- Flat carrier for a robot's identity code, read by people and hand scanners in a warehouse.
- One goes on the rear door and one on each side door, all alike.
- The tightest place is the rear door. Measured from the stop button's axis, the button's rim ends at 25 mm and a lock's rim starts at 136 mm.
- The door's flat height there is 70 mm.
- The doors are powder-coated steel and must not be drilled for it.
- It is wiped often and brushed by sleeves and cartons.
- 900 a year.

The rear door decides the size, since one plate has to serve all three places. There are 111 mm between button and lock, and 70 mm of flat height. A plate of 100 x 50 mm fits with some room for placing it by hand, and is big enough for a code with a number beside it.

It is cut by laser from 1 mm acrylic sheet. That is stiff enough to lie flat and smooth enough to wipe, and so thin that cartons slide over it. The back is plain, so it can be bonded to the paint without holes in the door.

Corners have a 2 mm radius. Sharp ones would catch sleeves and start to lift. There is nothing else on it: no holes, steps or handed features, so any plate fits any door.

CAD program (CadQuery, mm):

```python
"""Code plate."""

import cadquery as cq

LABEL_T = 1

result = (
    cq.Workplane("XY")
    .box(100, 50, LABEL_T, centered=(True, True, False))
    .edges("|Z")
    .fillet(2)
)
```
